- Carries one of two rows of magnets on a servo motor's shaft and closes their magnetic circuit.
- Shaft seat: 16.00, steel, solid. The two cores stand end to end and fill 42 mm of it.
- Magnets: eight, 21 long, curved inside to a diameter of 23.9, 1.2 thick at their edges. Gaps of 0.9 stay between them. They are glued on.
- The second row is turned 7.5 degrees from the first, so each core must offer the press's fixture something to hold it by.
- Peak torque 3.82 N m on both rows together; up to 5000 rpm, both ways.
- 40,000 a year.

The core needs solid iron, eight locating edges and one accurate bore. Pressing and sintering gives the outline straight from the die, and only the bore is ground.

Ribs 0.8 wide fill the 0.9 gaps with 0.05 to spare on each side. They stand 0.6 high, half the magnets' edge, so they place the magnets without reaching toward the air gap. The fixture holds the core by the same ribs when it sets the 7.5 degrees.

The bore is 15.975, a press fit of 0.025. At a friction of 0.1 that grips with over 40 N m, against the 1.9 N m that one row passes on, so no keyway is needed. Each mouth has a lead-in for the shaft that ends in a flat of 0.15, because a punch with a sharp edge there would chip. Both ends are alike, so one part serves both rows.

CAD program (build123d, mm):

```python
"""Rotor core. Carries one row of magnets between its ribs"""

from build123d import *

STACK_L = 42
POLES = 8
ROW_L = STACK_L / 2
ROTOR_SEAT_D, ROTOR_PRESS, CORE_D, CORE_RIB_W, CORE_RIB_H = 16, 0.025, 23.9, 0.8, 0.6
SHAFT_LEAD_IN = 0.3
PUNCH_FLAT = 0.15


def half_section(*points):
    """A closed profile of (radius, z) points, to be revolved about Z."""
    with BuildSketch(Plane.XZ) as section:
        Polygon(*points, align=None)
    return section.sketch


def rotor_core_outline():
    with BuildSketch() as outline:
        Circle(CORE_D / 2)
        with PolarLocations(CORE_D / 2, POLES, start_angle=180 / POLES):
            Rectangle(2 * CORE_RIB_H, CORE_RIB_W)
    return outline.sketch


def eased_bore(d, length, stock=0):
    """The section of a sintered bore; its lead-ins end in a flat, which spares the punches."""
    mouth = [(d / 2 + PUNCH_FLAT + SHAFT_LEAD_IN, 0), (d / 2 + PUNCH_FLAT, SHAFT_LEAD_IN), (d / 2 - stock, SHAFT_LEAD_IN)]
    return half_section((0, 0), *mouth, *[(r, length - z) for r, z in reversed(mouth)], (0, length))


stock = 0

with BuildPart() as core:
    extrude(rotor_core_outline(), ROW_L, dir=(0, 0, 1))
    revolve(eased_bore(ROTOR_SEAT_D - ROTOR_PRESS, ROW_L, stock), Axis.Z, mode=Mode.SUBTRACT)

result = core.part
```
